This is the buffer tank of a small vertical gel cell. A stack of cassettes is clamped inside it. Axes: x forward, y sideways, z up; x = 0 is where the front cassette stops, z = 0 where the stack stands.
- Back a 100 x 100 mm cassette squarely along y = ±43 and at its foot, below a slot at z = 12.
- Admit a core 100 mm wide, with guides out to y = ±54.5 between x = -11 and -0.5.
- Take 200 N from a clamp 82 mm wide on the back wall, at x = -86.2, z = 41.
- Rim at z = 103, inside a lid skirt 139 mm wide.
- At y = 60, carry a 28 x 11 x 1.5 mm contact plate, underside z = 114, centre x = -29, and an M3 insert (4 x 4 mm) at x = -39. A live pin hangs to z = 107.5 at x = -21; no finger may reach it from below.
- See-through; salty buffer up to 70 °C.
- 10,000 a year.

A clear, leak-free box at 10,000 a year points to one injection moulding in PC, with 3 mm walls and no joints.

The walls need draft, and 0.75° over a 100 mm cassette is a lean of 1.3 mm. So the cassette doesn't bear on the wall. Two ridges at y = ±43 have faces square to the risers that carry the stack, and three stops back its foot. The stops end at z = 10, clear of the slot.

The side walls step out locally for the core's guides, then in to a narrow front bay. The risers lift the stack 5 mm off the floor, so buffer passes beneath.

The terminal tower is cored from above and below to keep its walls near the others in thickness. A 3 mm floor stays between the pockets, so the live pin hangs in a well that is shut below. The insert sits in a blind boss. The plastic round it stays thicker than the walls, about 5 mm at the sides and over 6 mm at the rear corners, so it may sink or hold voids there. Kerbs with 0.2 mm of play locate the plate. The sprue enters under a shallow dome in the floor.

The model, in build123d:

```python
"""Tank. Here x runs from the rear of the rim and z from the underside: the brief's x = 0, z = 0 lies at x = 92, z = 8."""

from build123d import *

TANK_H = 111
WALL = 3
TANK_DRAFT = 0.75
RIB_DRAFT = 1
TANK_REAR, TANK_FRONT, TANK_HALF = 2, 112.5, 55
RECESS_REAR, RECESS_FRONT, RECESS_HALF, BAY_HALF = 75, 97, 61, 43
LIP_W, LIP_H, KNOB_D = 2, 3, 10
SEAL_Y = 43  # ridges and risers lie on this line, on either side
RIDGE_X, RIDGE_W, LEAD_IN = 92, 3, 1.2
RISER_REAR, RISER_W, RISER_H = 12, 2.5, 5
STOPS, STOP_W, STOP_H, STOP_TOP, STOP_BASE = (-19, 0, 19), 3, 15, 4, 12
RING_X, RING_D, RING_WALL, RING_H = 27, 34, 2, 7
DOME_X, DOME_D, DOME_H = 56, 18, 1.2
TOWER_REAR, TOWER_FRONT, TOWER_W, TOWER_WALL = 46, 77.5, 14, 2.3
TOWER_UP, TOWER_DOWN, GUARD_H = 11, 7, 5  # the guard keeps a finger behind the tower off the plate
TANK_CORNER, ROOM_CORNER, TANK_EDGE = 2.5, 1.2, 0.8
POST_Y = 60
BLACK_X = 53
INSERT_D = 4
INSERT_HOLE = 6
BOSS_D = 8
BOSS_H = 7.5
PLATE_T = 1.52
PLATE_W = 11
PLATE_L = 28
PLATE_PLAY = 0.2
PLATE_X = TOWER_FRONT - 0.5 - PLATE_L / 2


def both_sides(half):
    return half + [(x, -y) for x, y in reversed(half)]


def upright(part):
    return [e for e in part.edges() if abs(e.tangent_at(0.5).Z) > 0.9]


def drafted(builder, reach, angle=RIB_DRAFT):
    """A sketch extruded along the vector reach, its sides leaning in by the angle."""
    way, solids = Vector(reach), []
    for face in builder.sketch.faces():
        solid = Solid.extrude(face, way)
        sides = [f for f in solid.faces() if abs(f.normal_at().dot(way)) < 0.01]
        solids.append(solid.draft(sides, Plane(face.center(), z_dir=way), angle))
    return solids


def tank_body(inset):
    """The tank's outside, or with an inset the room in it."""
    plan = [(TANK_REAR, TANK_HALF), (RECESS_REAR, TANK_HALF), (RECESS_REAR, RECESS_HALF),
            (RECESS_FRONT, RECESS_HALF), (RECESS_FRONT, BAY_HALF), (TANK_FRONT, BAY_HALF)]
    with BuildPart() as body:
        with BuildSketch(Plane.XY.offset(TANK_H)) as rim:
            Polygon(*both_sides(plan)[::-1], align=None)
            offset(amount=-inset, kind=Kind.INTERSECTION)
        add(drafted(rim, (0, 0, inset - TANK_H), TANK_DRAFT))
        fillet(upright(body), ROOM_CORNER if inset else TANK_CORNER)
        chamfer(body.edges().group_by(Axis.Z)[0], TANK_EDGE)
    return body.part


rim, floor, deck = Plane.XY.offset(TANK_H), Plane.XY.offset(WALL), Plane.XY.offset(TANK_H + TOWER_UP)
with BuildPart() as tank:
    # lip round the rear of the rim, and its knob
    with BuildSketch(rim) as lip:
        Rectangle(RECESS_REAR + 1, 2 * (TANK_HALF + LIP_W), align=(Align.MIN, Align.CENTER))
        fillet(lip.vertices().group_by(Axis.X)[0], 3)
        Circle(KNOB_D / 2)
    extrude(amount=-LIP_H)
    add(tank_body(0))
    # terminal tower: the plate lies between kerbs, over a well that is shut below
    with BuildSketch(rim, mode=Mode.PRIVATE) as tower:
        with Locations((TOWER_REAR, POST_Y)):
            Rectangle(TOWER_FRONT - TOWER_REAR, TOWER_W, align=(Align.MIN, Align.CENTER))
    add(drafted(tower, (0, 0, TOWER_UP + GUARD_H), TANK_DRAFT) + drafted(tower, (0, 0, -TOWER_DOWN), TANK_DRAFT))
    add(tank_body(WALL), mode=Mode.SUBTRACT)
    with BuildSketch(Plane.XY.offset(TANK_H + TOWER_UP + GUARD_H), mode=Mode.PRIVATE) as top:
        with Locations((PLATE_X - PLATE_L / 2 - 0.5, POST_Y)):
            Rectangle(2 * PLATE_L, 2 * TOWER_W, align=(Align.MIN, Align.CENTER))
    add(drafted(top, (0, 0, PLATE_T - GUARD_H)), mode=Mode.SUBTRACT)
    with Locations(deck * Pos(PLATE_X - PLATE_L / 2 - PLATE_PLAY, POST_Y)):
        Box(2 * PLATE_L, PLATE_W + PLATE_PLAY, GUARD_H, align=(Align.MIN, Align.CENTER, Align.MIN), mode=Mode.SUBTRACT)
    with Locations(deck * Pos(BLACK_X, POST_Y)):
        Hole(INSERT_D / 2, INSERT_HOLE)
    under, boss_end = rim.offset(-TOWER_DOWN), BLACK_X + BOSS_D / 2
    for plane, rear, front, reach in ((deck, boss_end + 1, TOWER_FRONT - TOWER_WALL, -TOWER_UP),
                                      (under, TOWER_REAR + TOWER_WALL, RECESS_REAR - 0.3, TOWER_DOWN - LIP_H),
                                      (under, TOWER_REAR + TOWER_WALL, boss_end - 1, TOWER_DOWN + TOWER_UP - BOSS_H)):
        with BuildPart(mode=Mode.SUBTRACT) as pocket:
            with BuildSketch(plane, mode=Mode.PRIVATE) as mouth:
                with Locations((rear, POST_Y)):
                    Rectangle(front - rear, TOWER_W - 2 * TOWER_WALL, align=(Align.MIN, Align.CENTER))
            add(drafted(mouth, (0, 0, reach), TANK_DRAFT))
            fillet(upright(pocket), ROOM_CORNER)
            chamfer(pocket.edges().group_by(Axis.Z)[-1 if reach > 0 else 0], TANK_EDGE)
    # two ridges and three stops back the front cassette: their faces stand square to the risers
    backing = [(s * SEAL_Y, (WALL, RIDGE_W + 2), (WALL, RIDGE_W), TANK_H - WALL) for s in (1, -1)]
    backing += [(y, (STOP_BASE, STOP_W), (STOP_TOP, STOP_W - 0.5), STOP_H) for y in STOPS]
    for y, (base_l, base_w), (top_l, top_w), high in backing:
        with Locations(Pos(RIDGE_X, y, WALL) * Rot(90, 0, 0)):
            Wedge(base_l, high, base_w, 0, (base_w - top_w) / 2, top_l, (base_w + top_w) / 2, align=(Align.MIN, Align.MIN, Align.CENTER))
    chamfer([tank.edges().sort_by_distance((RIDGE_X, s * SEAL_Y, TANK_H))[0] for s in (1, -1)], LEAD_IN)
    # risers, floor ring and its web
    with BuildSketch(floor, mode=Mode.PRIVATE) as risers:
        with Locations((RISER_REAR, SEAL_Y), (RISER_REAR, -SEAL_Y)):
            Rectangle(RIDGE_X + 1 - RISER_REAR, RISER_W, align=(Align.MIN, Align.CENTER))
    add(drafted(risers, (0, 0, RISER_H)))
    with BuildSketch(floor, mode=Mode.PRIVATE) as ring:
        with Locations((TANK_REAR + WALL, 0)):
            Rectangle(RING_D / 2, RISER_W, align=(Align.MIN, Align.CENTER))
        with Locations((RING_X, 0)):
            Circle(RING_D / 2)
            Circle(RING_D / 2 - RING_WALL, mode=Mode.SUBTRACT)
    add(drafted(ring, (0, 0, RING_H)))
    # dome over the gate
    with BuildSketch(Plane.XZ):
        with BuildLine():
            arc = TangentArc((DOME_X, WALL + DOME_H), (DOME_X + DOME_D / 2, WALL), tangent=(1, 0))
            Polyline(arc @ 1, (DOME_X, WALL), arc @ 0)
        make_face()
    revolve(axis=Axis((DOME_X, 0, 0), (0, 0, 1)))

result = tank.part
```
